Ballast on an underwater vehicle hangs on a 3 mm stainless pin that is drawn out lengthwise by hand, and this is the grip on its end. The pin stands 3.5 mm out of the flat end of a plastic rail, centred in its 14.5 mm width and 5 mm below its top edge, above which the grip mustn't stand. Wet or gloved fingers may pull with 50 N when sand has jammed the pin; the grip lives in salt water, and 400 are needed a year.

Fingers need an edge to pull on, and the rail's top allows a radius of 5 mm. A head 8.5 mm across stays 0.75 mm below that edge. A plain disc of that size, flat against the rail, has only a smooth rim to pinch. At a wet friction of 0.3, a 50 N pull on it takes a pinch of 50 / (2 x 0.3) = 83 N, and finger and thumb manage some 50 to 75 N. So the knob is 10 mm long, with a waist 5.5 mm across over the 7 mm next to the rail. Fingertips pull on a 1.5 mm step behind the head: a pinch of 50 N holds 2 x 0.3 x 50 = 30 N by friction, and the step takes the other 20 N. 1.2 mm of wall is left round the pin's hole.

That pinch needs room above and below the knob. At the bow, the foam under the hull lies 1.25 mm above the head, and fingers reach the knob only from below and from outside. I ask the foam's designer to cut it away from the rail's end forward, 20 mm long, 13 mm in from its side and through its full 17 mm. The two cuts cost the vehicle less than 0.1 N of lift. I turn the knob from 316 bar, the same kind of steel as the pin, so the two don't corrode each other.

A thread or cross pin would be fiddly at this size. Instead a blind hole, 3.1 mm across and 3.5 mm deep, takes the pin's end with 0.05 mm all round for retaining compound. The bond covers 3.14 x 3 x 3.5 = 33 mm², so a 50 N pull loads it to 1.5 MPa. The hole's depth equals the pin's projection, so the knob lies against the rail when the pin is home. The 6.5 mm of steel beyond the hole hides the pin's end.

Both edges of the head have 0.4 mm chamfers, for the sake of gloves and fingers.

The part in build123d (millimetres):

```python
"""Pin knob."""

from build123d import *

KNOB_D = 8.5
KNOB_L = 10
WAIST_D, WAIST_L = 5.5, 7  # next to the rail: fingertips pull on the head from here
HANGER_D = 3
HANGER_IN = 3.5
UP, DOWN = (Align.CENTER, Align.CENTER, Align.MIN), (Align.CENTER, Align.CENTER, Align.MAX)
FLIP = Rot(180, 0, 0)


def bore(d, depth):
    """A flat-bottomed hole from z = 0 down, at the places in use."""
    Cylinder(d / 2, depth, align=DOWN, mode=Mode.SUBTRACT)


with BuildPart() as knob:
    with Locations((0, 0, WAIST_L)):
        Cylinder(KNOB_D / 2, KNOB_L - WAIST_L, align=UP)
    chamfer(knob.edges().filter_by(GeomType.CIRCLE), 0.4)
    Cylinder(WAIST_D / 2, WAIST_L, align=UP)
    with Locations(FLIP):
        bore(HANGER_D + 0.1, HANGER_IN)

result = knob.part
```
